This is a long side member of a field rover's body, 1,000 mm from end to end. Measured from one end, 30 mm square corner posts stand on its top at 15 and 985 mm, each held by an M8 screw from below; seen along the member from that end, suspension lugs sit on its right face at 145, 255, 705 and 815 mm, each with an 8 mm wide key along the member and an M6 screw from the left. At one pair of lugs at a time, each lug brings up to 0.4 kN upright and 0.3 kN across. Other equipment is clamped on at places that change between experiments, and the rover works in rain. Four are needed a year.

Equipment that moves about calls for slots along the whole length, so I saw the rail from 30 × 30 mm 6063-T6 profile. Its 8.2 mm slots take M6 nuts and the lugs' keys.

The worst place is the lug at 705 mm. Between posts 970 mm apart, the pair of lugs bends the rail with about 128 Nm upright and 96 Nm across. The section modulus is 1.7 cm³, so a corner sees about 130 MPa, and this alloy yields near 170 MPa. The screw holes run through the middle of the section and leave the corners whole.

The screw heads lie 9.5 mm deep, in 11 mm counterbores for M6 and 13.5 mm for M8. There they bear on the core. Its 6.8 mm bore leaves 2.1 mm under the seat at the thinnest, but the metal thickens to both sides of the bore; at the surface they would press on the free edges of slot lips only 2 mm thick. Lug heads enter from the left face and post heads from below, which gives the rail its hand.

CAD program (CadQuery, mm):

```python
"""A long side member of the rover's body. It runs along z from the end that places are measured from; its top faces +y and its left face +x."""

import cadquery as cq

BAR, BAR_CORNER = 30, 2
HALF = BAR / 2
SLOT, LIP, CAVITY, CAVITY_DEPTH, SLOT_DEPTH = 8.2, 2, 16.5, 5.6, 9.2
CORE_D, HOLLOW, HOLLOW_R, HOLLOW_AT = 6.8, 4.2, 0.8, 11.6
SINK_DEPTH = 9.5  # screw heads lie sunk on the core
CLEAR = {2: 2.4, 2.5: 2.9, 3: 3.4, 4: 4.5, 5: 5.5, 6: 6.6, 8: 9}
SINK = {3: 6, 4: 7.5, 5: 10, 6: 11, 8: 13.5}
FRAME_L = 1000
POST_L = 80
RAIL_PITCH = POST_L + BAR
BOGIE_X, STEER_X = -300, 260
LINK_X = RAIL_PITCH / 2


def profile(length):
    """A length of profile along z."""
    floor, shoulder, lip = HALF - SLOT_DEPTH, HALF - CAVITY_DEPTH, HALF - LIP
    flank = [(floor, CAVITY / 2 - shoulder + floor), (shoulder, CAVITY / 2), (lip, CAVITY / 2), (lip, SLOT / 2), (HALF, SLOT / 2)]
    slot = cq.Workplane("XY").polyline([(x, -y) for x, y in reversed(flank)] + flank).close().extrude(length)
    hollows = (
        cq.Workplane("XY")
        .rarray(2 * HOLLOW_AT, 2 * HOLLOW_AT, 2, 2)
        .rect(HOLLOW, HOLLOW)
        .extrude(length)
        .edges("|Z")
        .fillet(HOLLOW_R)
    )
    core = cq.Workplane("XY").circle(CORE_D / 2).extrude(length)

    bar = cq.Workplane("XY").rect(BAR, BAR).extrude(length).edges("|Z").fillet(BAR_CORNER)
    for angle in (0, 90, 180, 270):
        bar = bar.cut(slot.rotate((0, 0, 0), (0, 0, 1), angle))
    return bar.cut(hollows).cut(core)


lugs = [(0, FRAME_L / 2 + x + side * LINK_X) for x in (BOGIE_X, STEER_X) for side in (-1, 1)]
posts = [(0, HALF), (0, FRAME_L - HALF)]

rail = (
    profile(FRAME_L)
    .copyWorkplane(cq.Workplane("YZ", origin=(HALF, 0, 0)))
    .pushPoints(lugs)
    .cboreHole(CLEAR[6], SINK[6], SINK_DEPTH, BAR)
    .copyWorkplane(cq.Workplane("XZ", origin=(0, -HALF, 0)))
    .pushPoints(posts)
    .cboreHole(CLEAR[8], SINK[8], SINK_DEPTH, BAR)
)

result = rail
```
